Operators drop a full spray tank into a well that passes through a drone's two decks, often in a hurry. The sheet edges would cut the tank, and power leads run close by. One of these parts lines each end of the well.

From the well's centre, x across and y lengthwise:
- Tank body: 272 x 172 mm, with rounded corners.
- Cut-out in both decks: 278.3 x 178.3 mm, corner radius 22.4 mm.
- The decks are 1.9 mm thick and 50.8 mm apart.
- M3 nuts in the upper deck at x = 145, y = ±78.
- A rubber pad on the upper deck fills x = 144 to 156, y = ±70. Keep off it.
- The pad is 5 mm thick. The tank's shoulder rests on it and reaches out over the screws.
- Leads and hoses run between the decks from x = 140 outward.

It meets sun, pesticide and knocks from a 17 kg tank. The same part must fit both ends. 600 a year.

Between tank and cut-out there are about 3 mm a side. A 2.2 mm wall uses most of that and leaves the tank 0.75 mm of play a side.

The wall covers the whole end of the well and returns 135.75 mm along both sides, almost to the middle, so it guides the tank in both directions. It runs from 2.4 mm above the upper deck to 1 mm below the lower one, which hides both sheet edges and shuts off the leads. A 1.4 mm bevel at the top leads the tank in. Returns of 45 mm would guide a seated tank as well, but they would leave 183.5 mm of each long side bare, and the sheet edges there would cut a tank set down askew.

Between the two guides a gap of 2 mm remains at the upper deck and 3 mm at the lower one. The edges lie behind the guiding faces, by 2.4 mm at the upper deck and 1.9 mm at the lower one, so the tank's rounded corners can't reach them through it. The gap leaves room for heat: 50 °C above the workshop, each guide grows about 0.5 mm more than the deck between its screws and its tips. Half a degree of warp would bring the long ends 1 mm inward. The bevel still catches the tank then, and it pushes the thin wall back with less than 1 N.

A 2.4 mm flange rests on the upper deck. It stops at x = 143, short of the rubber pad, and only two ears beyond the pad's ends reach out to the screws. Along the long sides it is a lip that reaches 2.5 mm beyond the wall, so that the deck carries a tank that lands there. Without the lip, that load would hang on the far ends of the thin returns. It stays 2 mm clear of the latch's post, which stands on the upper deck from y = 93.5 outward. The screws need button heads: at 1.65 mm high they stay 0.95 mm below the tank's shoulder, while 3 mm cap heads would strike it.

Injection moulding suits 600 a year of a thin, curved wall. It asks for draft, here 0.5° on each face, which thins the wall to 1.2 mm at its foot. ASA stands sunlight and takes knocks. Spray diluted with water does it little harm, but solvents in undiluted pesticide, such as xylene, can crack it. Splashes of concentrate must be rinsed off at once, and a screwed-down guide has still to be tested with the pesticides in use. The part is symmetrical about its middle, so turned half round it fits the other end.

The part in build123d (millimetres):

```python
"""Tank guide, for the end of the well at +x. x and y count from the well's centre, z from the ground under the drone: the upper deck's top is at z = 525.3."""

from functools import cache
from math import radians, sin, tan
from build123d import *

ARM_Z = 498
CLEAR = {3: 3.4, 4: 4.5, 5: 5.5, 6: 6.6, 8: 9}
BOX_H = 50.8
DECK_T = 1.9
FLOOR_Z, CEILING_Z = ARM_Z - BOX_H / 2, ARM_Z + BOX_H / 2
BELLY_Z, DECK_Z = FLOOR_Z - DECK_T, CEILING_Z + DECK_T
TANK_WELL = (273.5, 173.5, 20)
GUIDE_T, GUIDE_FLANGE, GUIDE_DRAFT = 2.2, 2.4, 0.5
TANK_RETURN, TANK_LIP = TANK_WELL[0] / 2 - 1, 2.5  # the returns stop 1 short of the middle; their lip rests on the upper deck
TANK_GUIDE_SCREWS = [(145, -78), (145, 78)]
PAD = (12, 140, 5)
PAD_X = 150


def outline(points, plane=Plane.XY):
    """A closed outline through (x, y) or (x, y, corner radius)."""
    corners, edges, ends = [Vector(*p[:2]) for p in points], [], []
    for k, point in enumerate(points):
        at, radius = corners[k], point[2] if len(point) > 2 else 0
        back, on = (corners[k - 1] - at).normalized(), (corners[(k + 1) % len(points)] - at).normalized()
        half = radians(back.get_angle(on)) / 2
        run = radius / tan(half) if radius else 0
        ends.append((at + back * run, at + (back + on).normalized() * (radius / sin(half) - radius) if radius else None, at + on * run))
    for k, (first, middle, last) in enumerate(ends):
        if middle:
            edges.append(Edge.make_three_point_arc(first, middle, last))
        if (ends[(k + 1) % len(ends)][0] - last).length > 1e-6:
            edges.append(Edge.make_line(last, ends[(k + 1) % len(ends)][0]))
    face = Face(Wire(edges))
    return plane * (face if face.normal_at().Z > 0 else -face)


def mirrored(half):
    """A whole outline from its half at +x."""
    return [*half, *((-p[0], *p[1:]) for p in reversed(half) if p[0])]


def turn_z(profile):
    """Revolves (diameter, z) about Z."""
    revolve(outline([(d / 2, z) for d, z in profile], Plane.XZ), Axis.Z)


@cache
def hole(*steps, point=False):
    """A hole down from z = 0 in steps of (diameter, depth), with or without the drill's point."""
    profile, top = [(0, 0)], 0
    for d, depth in steps:
        profile, top = profile + [(d, -top), (d, -depth)], depth
    with BuildPart() as tool:
        turn_z(profile + [(0, -top - point * 0.3 * steps[-1][0])])
    return tool.part


def cut(tool, plane=Plane.XY, places=((0, 0),)):
    add([Location(plane) * Pos(*place) * tool for place in places], mode=Mode.SUBTRACT)


def guide_wall(well, foot, flange, screws, reach):
    """One end of a well's lining: it covers the decks' edges and walls off the leads. Its flange lies on the top deck."""
    wide, long, corner = well
    top, lead_in, lean = DECK_Z + GUIDE_FLANGE, 1.4, (DECK_Z - foot) * tan(radians(GUIDE_DRAFT))

    def section(out, z):
        return outline(mirrored([(wide / 2 + out, end * (long / 2 + out), corner + out) for end in (-1, 1)]), Plane.XY.offset(z))

    with BuildPart() as wall:
        loft([section(GUIDE_T - lean, foot), section(GUIDE_T, DECK_Z)])
        extrude(section(GUIDE_T, DECK_Z), GUIDE_FLANGE)
        extrude(outline(flange, Plane.XY.offset(DECK_Z)), GUIDE_FLANGE)
        loft([section(lean, foot), section(0, DECK_Z)], mode=Mode.SUBTRACT)
        extrude(section(0, DECK_Z), GUIDE_FLANGE, mode=Mode.SUBTRACT)
        split(bisect_by=Plane((wide / 2 - reach, 0, DECK_Z), z_dir=(1, 0, tan(radians(GUIDE_DRAFT)))))
        split(bisect_by=Plane.YZ.offset(wide / 2 - reach))
        loft([section(0, top - lead_in), section(lead_in, top)], mode=Mode.SUBTRACT)
        cut(hole((CLEAR[3], GUIDE_FLANGE)), Plane.XY.offset(top), screws)
    return wall.part


TANK_FLANGE_X = PAD_X - PAD[0] / 2 - 1

(x, y), inside = TANK_GUIDE_SCREWS[1], TANK_WELL[0] / 2 - 12
lip = TANK_WELL[1] / 2 + GUIDE_T + TANK_LIP
half = [(TANK_FLANGE_X, y - 6), (x + 6, y - 6, 3), (x + 6, y + 6, 3), (inside, y + 6), (inside, lip, 3), (0, lip)]
with BuildPart() as guide:
    add(guide_wall(TANK_WELL, BELLY_Z - 1, [*half, *((p[0], -p[1], *p[2:]) for p in reversed(half))], TANK_GUIDE_SCREWS, TANK_RETURN))

result = guide.part
```
